To change a bur, a dentist twists a collar, and two balls pull this part rearward so that it pushes a chuck sleeve open.

Datum: front face of the sleeve's flange with a bur in; z forward, mm.

- Flange 8.5 across, z -1 to 0; the sleeve ahead of it is 6.8. Both spin at 40,000 rpm when shut. Without a bur they sit 0.6 further forward. Keep at least 0.2 clear in every direction.
- Housing bore 10.5, closed at z 5.8. You slide in it.
- Two 3.5 balls, centres at radius 6, z 2.7, opposite each other. They move back up to 1.8 while circling 90° round you. The sleeve must then have moved about 0.9.
- A fixed coil spring, 8.6 inside and 10.2 outside, pushes your rear end forward; it sits at z -2.1.

Sleeve force 107 N, spring force 14 N. Greased, steam sterilised; 10,000 a year.

The balls roll under 121 N, about 60 N each, so the ring is stainless 420, turned, hardened and ground.

A groove of 3.55 mm section runs right round the outside. The balls can circle 90° in it while the opener only slides, so it needs no key. The groove leaves just under 0.6 mm of wall above the 7.3 mm bore.

At the rear a cup, 9 mm across and 3 mm deep, surrounds the flange with 0.25 mm to spare all round. Its floor is the lip that pushes. The lip stands at z 0.9: shut without a bur, 0.3 mm of air remains, and at 1.8 mm of travel the sleeve has moved 0.9 mm. The lip overlaps the flange by about 15 mm², so 107 N gives only 7 MPa.

The outside is 10.45 mm, for 0.05 mm of play, and 7.5 mm long to guide it. The cup's rim is also the spring's seat.

CAD program (CadQuery, mm):

```python
"""Opener, built forward along z from its rear end at 0, which is z -2.1 in the brief.

Sizes that end in _AT are distances from the handpiece's rear face.
"""

import cadquery as cq

EDGE = 0.1
RUNNING = 0.05
REAR_BEARING_W = 4
REAR_BEARING_AT = 43
CLIP_AT = REAR_BEARING_AT + REAR_BEARING_W
OPENER_BORE = 10.5
CLIP_W = 0.4
SPACER_L = 1.2
SPACER_CUP_L = 0.2
DISCS = 21
DISC_FITTED = 0.41
STACK_AT = CLIP_AT + CLIP_W + SPACER_L - SPACER_CUP_L
CHUCK_AT = STACK_AT + DISCS * DISC_FITTED
CHUCK_FLANGE_L = 1
FREE_TRAVEL = 0.9
BALL_D = 3.5
BALL_R = 6
BALL_AT = 60.7
TRACK_D = BALL_D + RUNNING
OPENER_L, OPENER_CUP, OPENER_CUP_L, OPENER_LIP = 7.5, 9, 3, 7.3
OPENER_AT = CHUCK_AT + CHUCK_FLANGE_L + FREE_TRAVEL - OPENER_CUP_L

d = OPENER_BORE - RUNNING
track = (
    cq.Workplane("XZ")
    .moveTo(BALL_R, BALL_AT - OPENER_AT)
    .circle(TRACK_D / 2)
    .revolve(360, (0, 0), (0, 1))
)
opener = (
    cq.Workplane("XY")
    .circle(d / 2)
    .extrude(OPENER_L)
    .edges("%CIRCLE")
    .chamfer(EDGE)
    .faces("<Z")
    .workplane()
    .cboreHole(OPENER_LIP, OPENER_CUP, OPENER_CUP_L)
    .cut(track)
)

result = opener
```
